In a toy's foot drive, this gear turns the motion from a lengthwise motor through a right angle and must slow it four to one, then drive the next gear four to one slower again. It turns on a 2 mm pin between housing faces 4.8 mm either side of the motor's axis, which crosses the pin's; the motor's acetal pinion has 9 teeth of module 0.5, is 5.65 mm across the tips and covers 6.8 to 10.8 mm from the pin, and the motor's shaft ends 3.5 mm from it. The next gear, also acetal, has 36 teeth of module 0.5 with a profile shift of −0.35, lies 11.25 mm away and reaches from 1.2 mm on the lid's side to 1.3 mm on the other; a pad on the lid's side stands 4.15 mm from the motor's axis. The motor runs at 6,000 rpm and stalls at 1.4 mN·m; 400,000 gears are needed a year.

The two ratios fix the counts: 36 face teeth for the motor's pinion, and a 9-tooth pinion for the next gear. Moulding makes both in one piece, always true to each other. PA6 runs against acetal on both sides; unlike plastics wear less and squeak less than a plastic on itself.

The face teeth lie between radii of 8.7 and 9.8 mm, under the motor's pinion, and are 1.1 mm high on a disc 1.1 mm thick. The disc's back is 0.05 mm from the pad, which supports it at the mesh.

The small pinion has a profile shift of +0.35, which thickens the roots of its nine teeth. It cancels the mate's −0.35, so the centre distance stays 11.25 mm. At stall its teeth carry 4 × 1.4 / 2.25 = 2.5 N. Its tips clear the motor's shaft by almost 0.7 mm.

The 2.1 mm bore is 9.5 mm long, so the gear hardly tilts. Tooth thrust keeps its 4.4 mm heel on the lid, with 0.1 mm of end play.

The model, in CadQuery:

```python
"""Crown gear. The teeth's thrust keeps the heel of its hub on the lid, as drawn."""

import math
import cadquery as cq


def polar(radius, angle):
    return radius * math.cos(math.radians(angle)), radius * math.sin(math.radians(angle))


PLAY = 0.1
MODULE, BACKLASH, SHIFT = 0.5, 0.04, 0.35
PINION = 9
CROWN = 36
SHAFT_HOLE = 2.1
HUB = 4.4
CROWN_RADII, CROWN_TIPS, CROWN_ROOTS, CROWN_FACES = (8.7, 9.8), (0.37, 0.22), (0.9, 1.4), (-1.9, -3, -4.1)
SPUR_FACES = (-1.2, 1.3)
HUB_FACE = 4.8


def spun(profile):
    """A profile of (radius, height) turned about the pull."""
    return cq.Workplane("XZ").polyline(profile).close().revolve(360, (0, 0), (0, 1))


def shaft_hole(d, low, high, lead=0.2):
    """A bore with a lead-in at each end."""
    r = d / 2
    return spun([(0, low), (r + lead, low), (r, low + lead), (r, high - lead), (r + lead, high), (0, high)])


def teeth(count, shift, low):
    """The outline of an involute gear, 20 degrees, with a tooth on the X axis."""
    pitch, pressure = MODULE * count / 2, math.radians(20)
    base = pitch * math.cos(pressure)
    root = pitch - MODULE * (1.25 - shift)
    tip = pitch + MODULE * (1 + shift - 0.2 * (shift > 0))
    thick = MODULE * (math.pi / 2 + 2 * shift * math.tan(pressure)) - BACKLASH

    def involute(r):
        angle = math.acos(min(base / r, 1))
        return math.tan(angle) - angle

    def at(r, way, k):
        half = math.degrees(thick / 2 / pitch + involute(pitch) - involute(r))
        return polar(r, k * 360 / count + way * half)

    start = max(base, root)
    radii = [start + (tip - start) * f for f in (0, 0.15, 0.5, 1)]
    outline = cq.Workplane("XY", origin=(0, 0, low)).moveTo(*at(root, -1, 0))
    for k in range(count):
        if start > root:
            outline = outline.lineTo(*at(start, -1, k))
        outline = (
            outline.spline([at(r, -1, k) for r in radii[1:]], includeCurrent=True)
            .threePointArc(at(tip, 0, k), at(tip, 1, k))
            .spline([at(r, 1, k) for r in radii[-2::-1]], includeCurrent=True)
        )
        if start > root:
            outline = outline.lineTo(*at(root, 1, k))
        outline = outline.threePointArc(at(root, 0, k + 0.5), at(root, -1, k + 1))
    return outline.close()


def toothed(count, shift, low, high):
    return teeth(count, shift, low).extrude(high - low)


(tips, roots, back), heel, end = CROWN_FACES, -HUB_FACE, HUB_FACE - PLAY
ends = [
    cq.Wire.makePolygon(
        [cq.Vector(r, -root / 2, roots), cq.Vector(r, root / 2, roots), cq.Vector(r, tip / 2, tips), cq.Vector(r, -tip / 2, tips)],
        close=True,
    )
    for r, tip, root in zip(CROWN_RADII, CROWN_TIPS, CROWN_ROOTS)
]
crown_tooth = cq.Solid.makeLoft(ends, True)
crown = (
    cq.Workplane("XY")
    .polarArray(0, 180 / CROWN, 360, CROWN)
    .eachpoint(lambda loc: crown_tooth.moved(loc))
)

gear = (
    spun([
        (0, heel),
        (HUB / 2, heel),
        (HUB / 2, back),
        (CROWN_RADII[1] + 0.1, back),
        (CROWN_RADII[1] + 0.1, roots),
        (2.9, roots),
        (2.9, SPUR_FACES[0] - 0.5),
        (1.75, SPUR_FACES[0] - 0.5),
        (1.75, end),
        (0, end),
    ])
    .union(toothed(PINION, SHIFT, SPUR_FACES[0] - 0.5, SPUR_FACES[1] + 0.7))
    .union(crown)
    .cut(shaft_hole(SHAFT_HOLE, heel, end))
)

result = gear
```
